A benchtop welding positioner keeps its electrics in a box between two upright steel plates. This part closes the box's top and both sides. Datum: x from the plates' rear edge, y from the middle, z from the bench.

- The plates' inner faces are at y = ±142.5. M8 screws pass through at x = 10 and 60, z = 69 and 234, into a front wall whose face is at x = 80.
- The rear panel is at x = −102. It fixes to this part at x = −92, y = 0 and ±120 on top, and at x = −92 and −12, z = 36 on each side. The panel, the floor folded from it and the electrics on both, about 1.1 kg, hang from these seven M5 screws.
- Front wall and panel are made to suit the thickness chosen.
- Wiring reaches z = 245. The underside of the box is at z = 28.
- Controls stand up to 22 mm out of the rear panel and need shielding from spatter falling from above.
- The +y side takes a 22 mm stop button at x = −45, z = 200, and an M4 earth stud at x = −30, z = 130.
- The whole machine must stay light enough for one person.
- 200 a year.

The cover carries only its own shape, the clamping of the M8 screws, some 11 N of panel, floor and electrics, and a hand's push on the stop button, so thin sheet is enough. I use 1.5 mm aluminium 5052: about 0.15 m² weighs 0.61 kg, some 1.2 kg less than steel. It is laser cut and bent twice into an arch 285 mm wide and 233 mm high, then powder coated. The earth stud is pressed into a 4 mm hole afterwards, so that hole and a 12 mm circle round it on the inner face are masked: stud and nut must meet bare metal. Two bends leave no seam on top for spatter to enter.

The top runs back to x = −132, 30 mm past the panel, so it covers controls that stand out 22 mm. The sides slope from that edge to the panel's foot, which leaves the lower sockets open to the hand.

The side screws clamp the sheet between plate and front wall, so the front needs no fixings of its own. Holes are 9 mm for M8 and 5.5 mm for M5. The button's hole is 22.3 mm. The front edge ends at x = 78.5, just behind the front wall's face.

CAD program (build123d, mm):

```python
"""Box cover. Top and sides; the hood shields the controls from spatter."""

from build123d import *

SPAN = 285  # between the side plates
SIDE_SCREWS = [(x, z) for x in (10, 60) for z in (69, 234)]
CLEAR = {3: 3.4, 4: 4.5, 5: 5.5, 6: 6.6, 8: 9}  # ISO 273 clearance holes
COVER_T = 1.5
BOX_TOP, BOX_BOTTOM, BOX_FRONT, PANEL_X, HOOD_X, HOOD_Z = 261, 28, 80, -102, -132, 210
TOP_SCREW_X, TOP_SCREW_Y, LOW_SCREW_X, LOW_SCREW_Z = -92, (-120, 0, 120), (-92, -12), 36
BUTTON_D = 22
STOP_AT = (-45, 200)  # x and z, on the +y side
COVER_EARTH = (-30, 130)
STUD_D = 4


def outline(corners):
    """A polygon; a corner's third number is its radius."""
    turn = sum(a[0] * b[1] - a[1] * b[0] for a, b in zip(corners, corners[1:] + corners[:1]))
    with BuildSketch() as sketch:
        Polygon(*[c[:2] for c in (corners if turn > 0 else corners[::-1])], align=None)
        for x, y, radius in (c for c in corners if len(c) > 2):
            fillet(sketch.vertices().sort_by_distance((x, y, 0))[0], radius)
    return sketch.sketch


def folded(corners, t):
    """Section of sheet folded square to the left, inner radius t, through its outer corners."""
    ways = [(Vector(b) - Vector(a)).normalized() for a, b in zip(corners, corners[1:])]
    lefts = [Vector(-w.Y, w.X) * t for w in ways]
    shifts = [lefts[0], *(a + b for a, b in zip(lefts, lefts[1:])), lefts[-1]]
    inner = [(x + s.X, y + s.Y) for (x, y), s in zip(corners, shifts)]
    return outline([corners[0], *((*c, 2 * t) for c in corners[1:-1]), corners[-1],
                    inner[-1], *((*c, t) for c in inner[-2:0:-1]), inner[0]])


front, knee = BOX_FRONT - COVER_T, BOX_TOP - 2 * COVER_T
with BuildPart() as cover:
    arch = folded([(SPAN / 2, BOX_BOTTOM), (SPAN / 2, BOX_TOP), (-SPAN / 2, BOX_TOP), (-SPAN / 2, BOX_BOTTOM)], COVER_T)
    extrude(Plane.YZ.offset(HOOD_X) * arch, front - HOOD_X)
    with BuildSketch(Plane.XZ):
        add(outline([(HOOD_X, BOX_BOTTOM), (PANEL_X, BOX_BOTTOM), (HOOD_X, HOOD_Z)]))
        with Locations(*SIDE_SCREWS):
            Circle(CLEAR[8] / 2)
        with Locations(*[(x, LOW_SCREW_Z) for x in LOW_SCREW_X]):
            Circle(CLEAR[5] / 2)
    extrude(amount=SPAN, both=True, mode=Mode.SUBTRACT)
    with BuildSketch(Plane.XY.offset(knee)):
        with Locations(*[(TOP_SCREW_X, y) for y in TOP_SCREW_Y]):
            Circle(CLEAR[5] / 2)
    extrude(amount=2 * COVER_T, mode=Mode.SUBTRACT)
    with BuildSketch(Plane.XZ):  # stop button and earth stud
        with Locations(STOP_AT):
            Circle((BUTTON_D + 0.3) / 2)
        with Locations(COVER_EARTH):
            Circle(STUD_D / 2)
    extrude(amount=-SPAN, mode=Mode.SUBTRACT)

result = cover.part
```
